This panel closes the rear of a robot's base and carries everything that is plugged in there. Centre of the panel = (0, 0); x across, to the left as seen from outside, y up, z into the base from the outer face; mm.
- Opening: 360 × 157, with a foam gasket round it. Base threads: M6 at x = ±65 and ±188, y = ±88.
- Two connectors at x = ±158: cut-out 36 × 84, M5 screws at ±16, ±51 from their centres.
- Two circuit boards behind, centred at y = ±38: M3 spacers at x = 0, ±80 and ±27 from their centres.
- Seven push buttons on the lower board, 22 apart, at y = -55.
- Battery, changed from outside: 60 × 30 at (-42, 51).
- Lid over both: M4 at (±93.5, ±40).
- Air fitting M14 × 1 at (114, -50); earth screw M6 at (-112, -55).
- Forces of plugging by hand; oil mist and spray.
- 400 a year.

Nearly all of this part is holes in a flat face, so it is one laser-cut plate with no bends. The cutter makes every window and clearance hole in one run, and a change of connector costs only a new file.

The plate is 400 × 197 mm: the opening plus 20 mm all round for the gasket. I make it 5 mm thick for the threads. The M3, M4 and M6 holes, and the fine M14 × 1 for the air fitting, are tapped straight into the steel. An M6 or M14 × 1 gets five turns, so nobody has to hold a nut behind the boards. The same thickness keeps the rim straight on the foam between screws up to 176 mm apart.

Mild steel is enough for forces by hand, and the earth screw gets a conducting plate. Holes of 14 mm give access to the buttons. The threads are cut in a jig. The plate is then painted with its threads plugged and a 16 mm circle round the earth screw masked on the inner face, because paint under the earth wire's lug would insulate it.

The model, in build123d:

```python
"""Connector panel."""

import math
from functools import cache
from typing import NamedTuple
from build123d import *

X, Y, Z, ORIGIN = Vector(1, 0, 0), Vector(0, 1, 0), Vector(0, 0, 1), Vector(0, 0, 0)


class Holes(NamedTuple):
    """Like holes whose mouths open toward up. depth is the full diameter's, tap the thread's length, sink a counterbore (d, depth), fine a fine pitch."""
    name: str
    at: list
    up: Vector
    d: float
    depth: float
    tap: float = 0
    sink: tuple = None
    ream: bool = False
    fine: float = 0

    @property
    def pitch(self):
        return self.fine or PITCH[self.d]


def on(at, up, turn=0):
    """The plane at a point, facing up, turned about up."""
    across = Y if abs(up.X) > 0.99 else (X - up * up.X).normalized()
    return Plane(Vector(at), across.rotate(Axis(ORIGIN, up), turn), up)


def steps(start, *lengths):
    """The (d, z) corners of a stepped diameter, from its start and each (d, end)."""
    starts = [start, *(end for _, end in lengths)]
    return [corner for (d, end), z in zip(lengths, starts) for corner in ((d, z), (d, end))]


def tapped(name, at, up, d, length, fine=0):
    """Tapped holes, drilled three pitches deeper than their thread."""
    return Holes(name, [Vector(p) for p in at], up, d, length + 3 * (fine or PITCH[d]), length, fine=fine)


PITCH = {3: 0.5, 4: 0.7, 5: 0.8, 6: 1, 8: 1.25, 10: 1.5, 12: 1.75, 16: 2, 20: 2.5, 24: 2}
CLEARANCE = {3: 3.4, 4: 4.5, 5: 5.5, 6: 6.6, 8: 9, 10: 11, 12: 13.5, 16: 17.5, 20: 22}
DRILL_POINT = 118
STOCK = 3
PANEL_SIZE = (400, 197)
PANEL_R = 4
PANEL_T = 5
PANEL_SCREWS = [(u, v) for u in (-188, -65, 65, 188) for v in (-88, 88)]
AIR_THREAD, AIR_PITCH = 14, 1
SOCKET_X = {"power": -158, "signal": 158}
SOCKET_CUTOUT = (36, 84)
SOCKET_SCREWS = [(u, v) for u in (-16, 16) for v in (-51, 51)]
BOARD_Y = {"encoder": 38, "brake": -38}
BOARD_SCREWS = [(u, v) for u in (-80, 0, 80) for v in (-27, 27)]
CELL_AT = (-42, 13)
CELL_WINDOW = (60, 30)
LID_SIZE = (204, 162, 15)
LID_RIM = 14
LID_LIP = 3
LID_SCREWS = [(s * (LID_SIZE[0] - LID_RIM - LID_LIP) / 2, v) for s in (-1, 1) for v in (-40, 40)]
BUTTONS, BUTTON_HOLE = [(22 * k, -17) for k in range(-3, 4)], 14  # the first is held while one of the other six lifts its brake
PANEL_HOLES = {h.name: h for h in (
    tapped("boards", [(u, y + v, PANEL_T) for y in BOARD_Y.values() for u, v in BOARD_SCREWS], Z, 3, PANEL_T + 2),
    tapped("lid", LID_SCREWS, -Z, 4, PANEL_T + 2),
    tapped("air", [(114, -50, PANEL_T)], Z, AIR_THREAD, PANEL_T + 3, AIR_PITCH),
    tapped("earth", [(-112, -55, PANEL_T)], Z, 6, PANEL_T + 2))}


def level(z):
    return Plane.XY.offset(z)


def outline(plane, corners):
    """A polygon whose corners are (u, v) or (u, v, radius)."""
    turning = sum(a[0] * b[1] - a[1] * b[0] for a, b in zip(corners, [*corners[1:], corners[0]]))
    with BuildSketch(plane) as sketch:
        Polygon(*[c[:2] for c in corners][::1 if turning > 0 else -1], align=None)
        for u, v, radius in (c for c in corners if len(c) == 3):
            fillet(sketch.vertices().sort_by_distance((u, v, 0))[0], radius)
    return sketch.sketch


def discs(plane, d, *centres):
    with BuildSketch(plane) as sketch:
        with Locations(*(centres or [(0, 0)])):
            Circle(d / 2)
    return sketch.sketch


def oblongs(plane, width, length, radius, *centres):
    with BuildSketch(plane) as sketch:
        with Locations(*(centres or [(0, 0)])):
            RectangleRounded(width, length, radius)
    return sketch.sketch


def spun(corners, plane=Plane.XY, mode=Mode.ADD):
    """Revolves a closed section of (d, z) or (d, z, fillet) corners about the plane's normal."""
    section = Plane(plane.origin, plane.x_dir, -plane.y_dir)
    revolve(outline(section, [(c[0] / 2, *c[1:]) for c in corners]), Axis(plane.origin, plane.z_dir), mode=mode)


def drill_size(holes):
    return round((holes.d - holes.pitch) * 10 + 0.01) / 10 if holes.tap else round(2 * holes.d) / 2 - 0.25 if holes.ream else holes.d


def drill_depth(holes):
    return holes.depth + 0.5 * holes.ream


@cache
def hole_shape(holes):
    """One hole, with its mouth at the origin, down to the drill's point."""
    drill, depth = drill_size(holes), drill_depth(holes)
    widths = [holes.sink] if holes.sink else []
    widths += [(holes.d, holes.tap or holes.depth)] if drill != holes.d else []
    with BuildPart() as hole:
        spun([(0, STOCK), *steps(STOCK, *((d, -z) for d, z in widths), (drill, -depth)), (0, -depth - drill / 2 / math.tan(math.radians(DRILL_POINT / 2)))])
    return hole.part


def drilled(*groups):
    add([on(at, holes.up).location * hole_shape(holes._replace(name="", at=None, up=None)) for holes in groups for at in holes.at], mode=Mode.SUBTRACT)


def pierced(d, *centres):
    """Round holes through a flat piece."""
    extrude(discs(level(-1), d, *centres), 10, mode=Mode.SUBTRACT)


with BuildPart() as panel:
    extrude(oblongs(Plane.XY, *PANEL_SIZE, PANEL_R), PANEL_T)
    extrude(oblongs(Plane.XY, *SOCKET_CUTOUT, 3, *((x, 0) for x in SOCKET_X.values())), PANEL_T, mode=Mode.SUBTRACT)
    pierced(CLEARANCE[6], *PANEL_SCREWS)
    pierced(CLEARANCE[5], *((x + u, v) for x in SOCKET_X.values() for u, v in SOCKET_SCREWS))
    pierced(BUTTON_HOLE, *((u, BOARD_Y["brake"] + v) for u, v in BUTTONS))
    extrude(oblongs(Plane.XY, *CELL_WINDOW, 5, (CELL_AT[0], BOARD_Y["encoder"] + CELL_AT[1])), PANEL_T, mode=Mode.SUBTRACT)
    drilled(*PANEL_HOLES.values())

result = panel.part
```
